- Sits at the foot of a sliding plunger that lets a mower's cover rise. It holds the return spring, and it ends the travel.
- Datum: the plunger's foot face, z up. The foot is 9.3 mm across, with a 2.4 mm cored hole, 12 mm deep, on its axis.
- Spring: 19 mm outside, 1 mm wire, standing on the seat; it pushes down with 2 to 3.5 N.
- Fixed guide tube: at its end, z 6, 14.5 mm outside with a 9.7 mm bore. The seat must strike it squarely after 6 mm.
- Worst load: 38 N at that stop, when the mower is lifted by its cover.
- Under the cover but outside the sealed housing: damp and splashed.
- 200,000 a year.

This is a small dish that must stay flat under a stop load. Acetal is stiff, hardly swells in damp, and moulds in a plain two-part tool.

The floor is 2 mm thick. At the stop, 38 N bears on the tube's end at a mean radius of 6.05 mm, while the screw's head holds at 2.75 mm. Taken as a simple cantilever, that gives 38 × 3.3 / 17.3 = 7.2 N mm per mm, and 11 MPa in the floor. Acetal stands several times that.

A rim 1.5 mm high and 19.6 mm across at its foot keeps the 19 mm spring centred, clear of the guide tube. It opens slightly upward, so the spring drops in and the core draws out. A 3.2 mm hole takes a 2.9 mm thread-forming screw into the plunger.

CAD program (build123d, mm):

```python
"""Spring seat."""

from build123d import *

SMALL_CLEAR = 3.2


def turn(profile, mode=Mode.ADD):
    """Revolves a profile of (radius, z) about z; a third size rounds that corner."""
    section = Face(Wire.make_polygon([(r, 0, z) for r, z, *corner in profile]))
    for r, z, radius in (p for p in profile if len(p) > 2):
        section = section.fillet_2d(radius, section.vertices().sort_by_distance((r, 0, z))[:1])
    add(Solid.revolve(section, 360, Axis.Z), mode=mode)


with BuildPart() as dish:
    turn([(SMALL_CLEAR / 2, -2), (10.8, -2), (11, 1.5), (10, 1.5), (9.8, 0), (SMALL_CLEAR / 2, 0)])

result = dish.part
```
